- End flange for a short vacuum pipe, clamped to a valve at one end and to a pump at the other.
- Datum: pipe axis and sealing face. The standard is ISO-K 100: 130 mm outside, 12 mm thick.
- A centring ring enters from the sealing face, with a lip 101.7 mm in diameter and 2 mm high. Its O-ring seals on the flat face between about 108 and 120 mm.
- Pipe: 108 mm outside, 102 mm inside, joined vacuum-tight at the back.
- Four clamp toes press on the back, at radii of 58 to 61.5 mm and 10 mm from the sealing face. They must not slip off outward.
- Pipework can pull with 2,500 N.
- Ultra-high vacuum; bake-out at 200 °C; 2,000 a year.

One straight 102 mm bore serves two purposes. It takes the centring ring's lip with 0.15 mm of radial clearance, and it runs on into the pipe's own bore without a step.

At the back, a seat 108.2 mm in diameter and 3 mm deep holds the pipe square for welding, with 0.1 mm of gap all round. The tight seam runs inside, round the bore where the pipe's end meets the seat, 9 mm from the sealing face. A tight seam round the back instead would leave the gap open to the vacuum, where it would give off gas for a long time. The flange is 304, which welds readily and suits the vacuum.

The clamp toes sit in a ring groove from 115 to 125 mm in diameter, 2 mm deep. Its floor is the required 10 mm from the sealing face, and its outer wall keeps the toes from slipping off. Between groove and pipe seat 3.4 mm of metal remains.

The rim has a shallow groove, 127 mm at its root and 3 mm wide, and 0.5 mm chamfers. The flange is turned, with sealing face and bore in one chucking so that they are square.

The model, in CadQuery:

```python
"""Nipple flange."""

import cadquery as cq

EDGE = 0.5
RECESS_D = 102
WELD_GAP = 0.2
K_D, K_T, CLAW_GROOVE, CLAW_DEPTH, RIM_GROOVE = 130, 12, (115, 125), 2, (127, 4.5, 7.5)
TUBE_D = 108
TUBE_SEAT = 3


def ring(outer, inner, z0, z1):
    return (
        cq.Workplane("XY", origin=(0, 0, z0))
        .circle(outer / 2)
        .circle(inner / 2)
        .extrude(z1 - z0)
    )


result = (
    cq.Workplane("XY")
    .circle(K_D / 2)
    .extrude(K_T)
    .faces("|Z")
    .edges()
    .chamfer(EDGE)
    .cut(ring(2 * K_D, *RIM_GROOVE))
    .cut(cq.Workplane("XY").circle(RECESS_D / 2).extrude(K_T))
    .cut(
        cq.Workplane("XY", origin=(0, 0, K_T - TUBE_SEAT))
        .circle((TUBE_D + WELD_GAP) / 2)
        .extrude(TUBE_SEAT)
    )
    .cut(ring(*CLAW_GROOVE[::-1], K_T - CLAW_DEPTH, K_T))
)
```
